Each knee of a toy robot has on both its sides a flat round face, 21 mm across, with a hole in the middle that is 5 mm deep and 6.0 mm wide at its inner end, opening to 6.1 at the face. The part covers that face and hole, looks like a joint's hub, and must not come off in a child's fingers, since it is small enough to swallow. It carries no working load, is handled daily indoors, and 400,000 are needed a year.

One shape serves all four places, because the faces are alike and the cap is round. At 400,000 a year it is a plain ABS moulding from a two-plate mould.

It is 20.5 mm across, so the 21 mm face shows an even margin instead of an overhang that fingernails could catch. It stands 3.5 mm high with a sloped edge. A raised ring round a 6 mm button gives the look of a hub; the groove between them is 1 mm deep.

A 6 mm peg, 3 mm long, goes into the hole and is cemented, which leaves nothing to unscrew. The slight taper of the hole holds a film of cement round it. The peg is hollow and the underside is recessed by 0.9 mm: this keeps the ring under 3 mm thick, so it sinks less on the glossy front, and lets the cap sit on its rim.

The model, in build123d:

```python
"""Knee cap."""

import math
from build123d import *

DRAFT = 0.6
TALL = 60  # a rib's top, where none is given
GROOVE_W = 1
KNEE_D = 21
CAP_PEG = 6
CAP_T = 3.5


def tan(degrees):
    return math.tan(math.radians(degrees))


def rect(x0, x1, y0, y1, r=0):
    return [(x0, y0, r), (x1, y0, r), (x1, y1, r), (x0, y1, r)]


def outline(corners, z=0, inset=0):
    """A closed wire of lines and corner arcs, moved in by inset."""
    points = [Vector(c[0], c[1], z) for c in corners]
    turn = math.copysign(1, sum(p.cross(q).Z for p, q in zip(points, points[1:] + points[:1])))
    bends = []
    for before, p, after, corner in zip(points[-1:] + points, points, points[1:] + points[:1], corners):
        a, b = (p - before).normalized(), (after - p).normalized()
        p += Vector(-a.Y - b.Y, a.X + b.X) * (turn * inset / (1 + a.dot(b)))
        if len(corner) > 2 and corner[2]:
            r, half = max(corner[2] - inset * math.copysign(1, a.cross(b).Z * turn), 0.2), math.acos(a.dot(b)) / 2
            bends.append((p - a * r * math.tan(half), p + (b - a).normalized() * r * (1 / math.cos(half) - 1), p + b * r * math.tan(half)))
        else:
            bends.append((p,))
    edges = []
    for bend, following in zip(bends, bends[1:] + bends[:1]):
        edges += [Edge.make_three_point_arc(*bend)] if len(bend) > 1 else []
        edges.append(Edge.make_line(bend[-1], following[0]))
    return Wire(edges)


def prism(corners, z0, z1, draft=DRAFT, inset=0):
    """An outline at z0 that narrows toward z1; a negative draft widens it."""
    if not draft:
        return Solid.extrude(Face(outline(corners, z0, inset)), (0, 0, z1 - z0))
    return Solid.make_loft([outline(corners, z0, inset), outline(corners, z1, inset + abs(z1 - z0) * tan(draft))], ruled=True)


def rib(x0, x1, y0, y1, z0=0, z1=TALL):
    """A rib with its free edge at z0."""
    return prism(rect(x0, x1, y0, y1), z0, z1, -DRAFT)


def turned(*corners):
    """A profile (radius, z) turned about z."""
    return Solid.revolve(Plane.XZ * Face(outline(corners)), 360, Axis.Z)


d = KNEE_D - 0.5
notches = 0

r, stem = d / 2, CAP_PEG / 2
with BuildPart() as piece:
    add(turned((0, CAP_T), (0.3 * r, CAP_T, 0.5), (0.36 * r, CAP_T - 1), (0.58 * r, CAP_T - 1), (0.66 * r, CAP_T, 0.5), (r - 1.2, CAP_T, 1), (r, 1.6), (r + 0.03, 0),
               (r - 1.5, 0), (r - 1.6, 0.9), (stem, 0.9), (stem, -2.6), (stem - 0.4, -3), (1.2, -3), (1.2, 1.4), (0, 1.4)))
    for k in range(notches):
        add(rib(r / 2, r + 1, -GROOVE_W / 2, GROOVE_W / 2, CAP_T - 0.8, CAP_T + 1).rotate(Axis.Z, 360 * k / notches), mode=Mode.SUBTRACT)

result = piece.part
```
